Keep spray and grit out of a belt cover, where its rim meets a flat plate. The cover comes off for every belt change, so the seal should stay on the plate. 600 a year, two to a robot.

The rim is a 2 mm wall. Its outer face follows this line, symmetrical about the axis u from the motor toward the brush: half height 39 at u -36, with 5 mm corners; 44 at u 58, eased with a 60 mm radius; then a straight taper into a 35 mm radius about u 165.

Four posts, 8 mm across, stand inside at (10, ±31.5) and (145, ±26.5). They stop on the plate and hold the rim 2.4 mm off it. The head of a motor screw, 11.8 mm across its flange, also lies on the plate, on the axis at u -24; it slides up to 2 mm either way when the belt is set, and away from the brush to tighten it. The joint sees sun, frost and water, but no oil.

Because the posts set the gap, thickness alone decides the squeeze. Sheet of 3 mm closes to 2.4, a fifth, whatever the torque on the screws.

EPDM stands sun, frost and water, and with no oil about there is nothing to rule it out. The ring is flat, so a steel-rule die cuts it from sheet in one stroke.

Its outer edge is the rim's own line, and it is 3.5 mm wide. The 2 mm wall presses on the outer part, and the other 1.5 mm allows for a rim that sits a little inward. The posts leave 5.9 mm at the nearest place, so 2.4 mm remains and no rubber gets caught under a post.

The motor screw leaves less, and sets the width. With the belt's take-up used up, its flange reaches u -31.9. A ring 4.5 mm wide would end at -31.5, 0.4 mm in its way. At 3.5 mm the inner edge lies at -32.5, which leaves 0.6 mm at the screw and still gives enough face to glue the ring to the plate.

The model, in build123d:

```python
"""Case gasket."""

import math
from build123d import *

BEND_R = 3
BELT_CENTRES = 165
CASE_BACK, CASE_WIDEST, CASE_NOSE = (-36, 39), (58, 44), 35  # along the belt from the motor, and half heights
CASE_T = 2
GASKET_W = 4  # the ring is 0.5 narrower, and clears the motor screw's flange at full take-up
GASKET_T = 3
Z = Vector(0, 0, 1)


def rounded(corners, radii):
    """Start, middle and end of the arc at each inner corner of a line."""
    arcs = []
    for a, p, b, radius in zip(corners, corners[1:], corners[2:], radii):
        u, v = (a - p).normalized(), (b - p).normalized()
        half = math.radians(u.get_angle(v)) / 2
        arcs.append((p + u * (radius / math.tan(half)), p + (u + v).normalized() * (radius / math.sin(half) - radius), p + v * (radius / math.tan(half))))
    return arcs


def case_line():
    """The upper half of the drive case's outline: middle of the back, back corner, widest point, corner round the nose, tip."""
    dx, dy = BELT_CENTRES - CASE_WIDEST[0], CASE_WIDEST[1]
    slope = math.atan2(dy, dx) - math.asin(CASE_NOSE / math.hypot(dx, dy))
    tip = BELT_CENTRES + CASE_NOSE
    return [(CASE_BACK[0], 0), CASE_BACK, CASE_WIDEST, (tip, dy - (tip - CASE_WIDEST[0]) * math.tan(slope)), (tip, 0)]


CASE_RADII = (BEND_R + CASE_T, 60, CASE_NOSE)


def case_outline():
    line = [Vector(*p) for p in case_line()]
    with BuildSketch() as outline:
        with BuildLine():
            last = line[0]
            for start, middle, end in rounded(line, CASE_RADII):
                Line(last, start)
                ThreePointArc(start, middle, end)
                last = end
            mirror(about=Plane.XZ)
        make_face()
    return outline.sketch


with BuildPart() as gasket:
    with BuildSketch():
        add(case_outline())
        add(offset(case_outline(), amount=-GASKET_W + 0.5, mode=Mode.PRIVATE), mode=Mode.SUBTRACT)
    extrude(amount=GASKET_T, dir=Z)

result = gasket.part
```
